- Rear housing of a microphone that hangs on the tip of a bendable arm; keep it light.
- Datum: its open front face, z backwards. It butts on a case 12.2 mm in diameter.
- A joint ring with an M10.5 x 0.5 thread enters 3 mm and clamps a circuit board (9.8 x 0.8 mm) and a metal cup (9.9 mm in diameter, 5 mm long) against this part.
- The cup's tail, 4.8 mm in diameter, ends at z = 14.8.
- A rubber cable bushing snaps into the rear wall: groove 5.6 mm in diameter and 0.8 mm wide, inner flange 8 x 1.5 mm. Its sheath reaches 6 mm forwards from the wall and must not touch the tail.
- Stretched foam grips the outside.
- Black and in sight; 20,000 a year.

This is a tube with a thread, a shoulder and an end wall, so it is turned from C360 brass and painted outside.

From the front, the M10.5 thread runs 5 mm deep, 2 mm past the ring, so the ring clamps the board before it runs out of thread. The wall over it is 0.85 mm. A 10 mm bore continues to z = 8.8, where it steps to 9.3 mm: that shoulder stops the cup.

The rear wall's inner face lies at z = 21. The bushing's sheath then starts at z = 15, 0.2 mm behind the cup's tail. The wall is 0.8 mm thick with a 5.5 mm hole, to suit the groove, and the body ends at 21.8 mm with a bevelled edge.

Behind a 1 mm seat, the bore is recessed to 10.6 mm for 10.8 mm. That takes out 219 mm3 of brass, 1.9 g at the arm's tip, and leaves 0.8 mm of wall.

The model, in CadQuery:

```python
"""Rear body. Recessed behind the shield cup's seat, which keeps the microphone light on its neck."""

import cadquery as cq

MIC_D, MIC_L, MIC_BORE, CASE_L, END_WALL = 12.2, 37.8, 10, 16, 0.8
THREAD_D = 10.5
TAP_LEAD = 2
MOUTH_D = 10.6
RECESS_D = 10.6
JOINT_L = 6
BOARD_T = 0.8
SHIELD_L = 5
BODY_BORE = 9.3
SEAT_L = 1
BUSH_HOLE = 5.5
BODY_THREAD = JOINT_L / 2 + TAP_LEAD
BODY_L = MIC_L - CASE_L
BODY_SHOULDER = JOINT_L / 2 + BOARD_T + SHIELD_L
BODY_RECESS = (RECESS_D, BODY_SHOULDER + SEAT_L, BODY_L - END_WALL - 0.4)  # diameter, from, to

body = cq.Workplane("XY").circle(MIC_D / 2).extrude(BODY_L).faces(">Z").edges().chamfer(0.7)

for d, start, end in [
    (THREAD_D, 0, BODY_THREAD),
    (MIC_BORE, 0, BODY_SHOULDER),
    (BODY_BORE, 0, BODY_L - END_WALL),
    BODY_RECESS,
    (BUSH_HOLE, 0, BODY_L),
]:
    body = body.cut(cq.Workplane("XY", origin=(0, 0, start)).circle(d / 2).extrude(end - start))

# The countersink that starts an M10.5 thread.
body = body.faces("<Z").edges(cq.selectors.RadiusNthSelector(0)).chamfer((MOUTH_D - THREAD_D) / 2)

result = body
```
